- The plate has two jobs beside a rover's rocker shaft: it keeps a ball bearing in its block, and it ends the rocker's travel.
- Datum: shaft axis on the block's face; x across, y up, mm.
- Bearing: outer ring 47, flush with the block's face. The inner ring, 36 across at its face, and the 30 mm shaft must turn freely.
- Block: M5 threads at (±22, 27) and (±22.5, -19.5).
- A hardened peg of 10 mm swings with the shaft at radius 41, straight above it at rest. Its tip stays 1 mm off the block. It must be stopped at 23° each way.
- The lever that carries the peg turns 9 mm from the block's face.
- Room: x ±34, y from -36 to 51.
- Load at the stop: 200 N m about the shaft.
- Four a year.

At radius 41 mm, 200 N m becomes 4.9 kN on the peg. I make the plate 8 mm thick, which leaves 1 mm to the lever and gives the peg 7 mm of contact: 4,900 / (10 × 7) = 70 MPa. Stainless 304 takes that without a hardened insert.

The outline, 66 x 79.5 mm, is laser-cut together with an arc slot 10.5 wide whose ends lie at 23°. Only the ends work. Above the middle of the slot just 4 mm of metal would remain, doing nothing, so I open the slot at the top.

The 42 mm bore overlaps the bearing's outer ring by 2.5 mm all round and clears the inner ring by 3 mm. Four countersunk M5 screws hold the plate, their heads flush so that the lever passes. Each takes under 3 kN in shear. The tight spot is between slot and screw head, where 1.4 mm is left at the surface.

The model, in CadQuery:

```python
"""Stop plate."""

import math
import cadquery as cq

PIVOT_Z = 385
ROCKER_RANGE = 20
CLEARANCE = {3: 3.4, 4: 4.5, 5: 5.5, 6: 6.6, 8: 9.0}
SINK = 2.24  # ISO 10642 head over the thread's diameter


def polar(radius, degrees):
    return radius * math.cos(math.radians(degrees)), radius * math.sin(math.radians(degrees))


def grid(xs, ys):
    return [(x, y) for x in xs for y in ys]


def both(size):
    return (-size, size)


BODY_Z = 436
BOX_TOP = BODY_Z - PIVOT_Z
END_SPOTS = [*grid(both(22), [27]), *grid(both(22.5), [-19.5])]
END_BORE = 42
STOP_PLATE_W, STOP_PLATE_FOOT, STOP_PLATE_T = 66, -29, 8  # shuts the inner bearing in, and has the slot of the hard stop
PEG_R = 41
PEG_SLOT = 10.5
PEG_ANGLE = ROCKER_RANGE + 3


def peg_slot():
    """The arc slot of the peg, with round ends."""
    inner, outer = PEG_R - PEG_SLOT / 2, PEG_R + PEG_SLOT / 2
    start = 90 - PEG_ANGLE
    inner_x, inner_y = polar(inner, start)
    outer_x, outer_y = polar(outer, start)
    peg_x, peg_y = polar(PEG_R, start)
    dx, dy = polar(PEG_SLOT / 2, start - 90)
    tip_x, tip_y = peg_x + dx, peg_y + dy
    return (
        cq.Workplane("XY")
        .moveTo(inner_x, inner_y)
        .threePointArc((tip_x, tip_y), (outer_x, outer_y))
        .threePointArc((0, outer), (-outer_x, outer_y))
        .threePointArc((-tip_x, tip_y), (-inner_x, inner_y))
        .threePointArc((0, inner), (inner_x, inner_y))
        .close()
        .extrude(STOP_PLATE_T)
    )


def stop_plate_blank():
    high = BOX_TOP - 0.5
    blank = (
        cq.Workplane("XY")
        .center(0, (high + STOP_PLATE_FOOT) / 2)
        .rect(STOP_PLATE_W, high - STOP_PLATE_FOOT)
        .extrude(STOP_PLATE_T)
        .edges("|Z")
        .fillet(4)
    )
    bore = cq.Workplane("XY").circle(END_BORE / 2).extrude(STOP_PLATE_T)
    mouth = (
        cq.Workplane("XY")
        .center(0, 1.5 * PEG_R)
        .rect(2 * polar(PEG_R, PEG_ANGLE)[1] + 4, PEG_R)
        .extrude(STOP_PLATE_T)
    )  # the slot is open at the top
    return blank.cut(bore).cut(peg_slot()).cut(mouth)


result = (
    stop_plate_blank()
    .faces(">Z")
    .workplane(origin=(0, 0, STOP_PLATE_T))
    .pushPoints(END_SPOTS)
    .cskHole(CLEARANCE[5], SINK * 5, 90)
)
```
